- Keeps a splinter screen in the inlet of a vacuum pump, and comes out by hand when the screen is cleaned.
- Measured from the inlet face: the bore is 70 mm, with a groove 71.6 mm across from 5.0 to 6.7.
- The screen, 69.6 mm across and 0.6 thick, lies on a ledge at 7.3.
- A flange centring ring fills the bore down to 4.5, so nothing may stand above that.
- Load: only the screen's weight and the push of gas at venting.
- High vacuum: no plating, no trapped gas.
- 1,500 a year.

A bent wire does this job without a tool of its own and leaves no pocket for gas. Stainless spring wire needs no coating in the vacuum.

The wire is 1.6 mm, so it fits the 1.7 mm groove and, with the 0.6 mm screen, leaves 0.1 mm of play. The groove holds its outside at 71.6 mm, and half the wire's thickness sits behind the 70 mm bore.

The ring is wound to 73 mm outside. To pass the bore it must shrink 3 mm in diameter, which closes its gap by π × 3 = 9.4 mm. The free hoop covers 328°, with about 14 mm open beside the ear, which leaves 5 mm. In the groove it covers 335°, and about 10 mm stays open. One end turns inward on a 4 mm radius with a 3 mm straight, to give pliers a hold.

The free ring is 1.4 mm larger than the groove, so it presses outward there. Wound to the groove's 71.6 mm it would have no spring left to hold it, and a ring bent slightly small would sit loose. The model shows the ring free, as it is wound.

The model, in FreeCAD:

```python
"""Snap ring, free as it is wound. One end is bent inward, to lift it out by.

z = 0 is the middle of the wire, which sits 5.8 mm inside the inlet face.
"""

import math
import FreeCAD as App
import Part
from FreeCAD import Vector

SNAP_FREE_D = 73  # outside; the groove squeezes it to 71.6, so that it holds itself there
SNAP_WIRE, SNAP_ARC, SNAP_EAR_R, SNAP_EAR = 1.6, 328.4, 4, 3  # the arc becomes 335 in the groove
SNAP_R = (SNAP_FREE_D - SNAP_WIRE) / 2

end = math.radians(SNAP_ARC)
outward = Vector(math.cos(end), math.sin(end), 0)
along = Vector(-math.sin(end), math.cos(end), 0)
bend_centre = outward * (SNAP_R - SNAP_EAR_R)
bend_end = bend_centre + along * SNAP_EAR_R

hoop = Part.makeCircle(SNAP_R, Vector(0, 0, 0), Vector(0, 0, 1), 0, SNAP_ARC)
bend = Part.makeCircle(SNAP_EAR_R, bend_centre, Vector(0, 0, 1), SNAP_ARC - 360, SNAP_ARC - 270)
ear = Part.makeLine(bend_end, bend_end - outward * SNAP_EAR)
path = Part.Wire([hoop, bend, ear])

profile = Part.Wire([Part.makeCircle(SNAP_WIRE / 2, Vector(SNAP_R, 0, 0), Vector(0, -1, 0))])
ring = path.makePipeShell([profile], True, False)

result = ring
Part.show(result)
```
